- 5,000 a year, for the swing axis of a robot arm.
- Job: pass a servo motor's torque to a large spur gear.
- Datum: the motor's flange face; depths run down the shaft.
- Shaft: 24 mm across, shoulder 30 mm across at 8 mm, end at 33 mm. Its key is 8 mm wide and its top is 15 mm from the axis.
- An end washer, 30 mm across, is drawn up by an M6 screw in the shaft end.
- Mating gear: module 2, 20°, 102 teeth, axis 140 mm away, teeth from 17 to 33 mm deep.
- Room: a bore 84 mm across and 35 mm deep, through which the pinion enters with the motor.
- Load: 31 Nm at peak, reversing; 3,450 rpm; grease.

Centres of 140 mm at module 2 leave 140 - 102 = 38 teeth. The outside is 80 mm, which passes the 84 mm bore.

At peak the teeth carry 31 / 0.038 = 816 N. Over 16 mm of shared face that is about 65 MPa of bending, so wear under constant reversing decides the steel: 16MnCr5, turned, broached, hobbed and case-hardened, with the bore ground afterwards.

The teeth run from 15 to 33.5 mm deep and so overlap the mating gear at both ends. A 40 mm hub fills the way up to the shaft's shoulder and leaves 4.7 mm of steel over the keyway. The lower face stands 0.5 mm past the shaft end, so the washer clamps the pinion and not the shaft.

The bore has 0.04 mm of play, so the pinion slides on. Tooth gaps are 0.16 mm wide of nominal, for backlash.

The part in CadQuery (millimetres):

```python
"""J1 pinion."""

import math
import cadquery as cq

SLIP = 0.04


def polar(r, angle):
    return r * math.cos(math.radians(angle)), r * math.sin(math.radians(angle))


MOTOR_SHAFT = 24
SHAFT_OUT = 33

# A spur gear of 20 degrees pressure angle
module, teeth = 2, 38
z0, z1 = -SHAFT_OUT - 0.5, -15
bore = MOTOR_SHAFT + SLIP
hub_d, hub_z = 40, -8
key_width, key_reach = 8, 15.3  # width of the keyway and its reach from the axis
edge = 0.3  # chamfer of the blank's turned edges
backlash = 0.08 * module

pitch, angle = module * teeth / 2, math.radians(20)
base, root, tip = pitch * math.cos(angle), pitch - 1.25 * module, pitch + 1.2 * module
low = max(base, root + 0.2 * module)


def flank(r, way):
    roll = math.acos(min(base / r, 1))
    half = (math.pi * module / 2 + backlash) / (2 * pitch) + math.tan(roll) - roll - math.tan(angle) + angle
    return polar(r, way * math.degrees(half))


# (radius, height) points of the outside, then of the bore
outer_r, hub_r, bore_r = module * (teeth + 2) / 2, hub_d / 2, bore / 2
blank = (
    cq.Workplane("XZ")
    .polyline([
        (outer_r - edge, z0),
        (outer_r, z0 + edge),
        (outer_r, z1 - edge),
        (outer_r - edge, z1),
        (hub_r, z1),
        (hub_r, hub_z - edge),
        (hub_r - edge, hub_z),
        (bore_r + edge, hub_z),
        (bore_r, hub_z - edge),
        (bore_r, z0 + edge),
        (bore_r + edge, z0),
    ])
    .close()
    .revolve(360, (0, 0), (0, 1))
)

gap = (
    cq.Workplane("XY", origin=(0, 0, z0))
    .moveTo(*flank(root, -1))
    .lineTo(*flank(low, -1))
    .threePointArc(flank(pitch, -1), flank(tip, -1))
    .lineTo(*flank(tip, 1))
    .threePointArc(flank(pitch, 1), flank(low, 1))
    .lineTo(*flank(root, 1))
    .close()
    .extrude(z1 - z0)
)
gaps = (
    cq.Workplane("XY")
    .polarArray(0, 180 / teeth, 360, teeth)
    .eachpoint(lambda loc: gap.val().moved(loc))
)

keyway = cq.Workplane("XY", origin=(0, 0, z0)).box(
    key_reach, key_width, hub_z - z0, centered=(False, True, False)
)

result = blank.cut(gaps).cut(keyway)
```
